This part is the pivot on which two snip blades turn, and it holds their ground faces together. Measure from the plane where the blades meet. The front blade is 6 mm thick above it, with an 8.5 mm bore right through. The rear blade is 8 mm thick below it. Its 8.5 mm bore is 4.2 mm deep, and the rest is tapped M8 × 1. A thin M8 × 1 nut, 4 mm high, locks against the rear blade's outer face.

The blades swing 15 degrees. A hard squeeze puts about 5 kN across the meeting plane. Play in the front blade should stay under 0.1 mm. Users adjust the blades on site with ordinary spanners, outdoors. Quantity: 50,000 a year.

Five kilonewtons across the meeting plane settles the layout: a plain shank must cross it, not a thread. I make the shank 9 mm long, so it passes the 6 mm front blade and seats 3 mm deep in the rear one. That leaves 1.2 mm free at the bottom of the bore, and the bolt can still be turned in as the faces wear. Ground to 8.46 mm, the shank has 0.04 mm of play and sees 5000 / 56 = 90 MPa of shear.

Below it, 11 mm of M8 × 1 passes through the rear blade and the nut and stands 2 mm proud. The fine pitch makes the adjustment sensitive.

The head is a hexagon 11 mm across flats and 4 mm high. I cold head the bolt in 23MnB4, roll the thread, harden to class 10.9, grind the shank and plate it.

The model, in OpenSCAD:

```openscad
// Centre bolt. z = 0 is the underside of the head, 6 mm above the plane where the blades meet; the shank points to -z.

$fn = 96;

BOLT_D = 8;
BORE_D = 8.5;      // the bore for its ground shank in both blades
BOLT_PLAY = 0.04;  // and the play round it
BLADE_T = 6;
HEX_AF = 11;
HEX_H = 4;
BOLT_L = 20;
BOLT_SHANK = BLADE_T + 3;  // the plain shank crosses the shear plane, into a seat in the rear blade

eps = 0.01;

module head_envelope() {
    rotate_extrude()
        polygon([
            [0, 0],
            [HEX_AF, 0],
            [HEX_AF, HEX_H - HEX_AF / 2 * tan(30)],
            [HEX_AF / 2, HEX_H],
            [0, HEX_H]
        ]);
}

module bolt() {
    intersection() {
        cylinder(d = HEX_AF / cos(30), h = HEX_H, $fn = 6);
        head_envelope();
    }
    translate([0, 0, -BOLT_SHANK])
        cylinder(d = BORE_D - BOLT_PLAY, h = BOLT_SHANK + eps);
    translate([0, 0, -BOLT_L])
        cylinder(d = BOLT_D, h = BOLT_L - BOLT_SHANK + eps);
}

bolt();
```
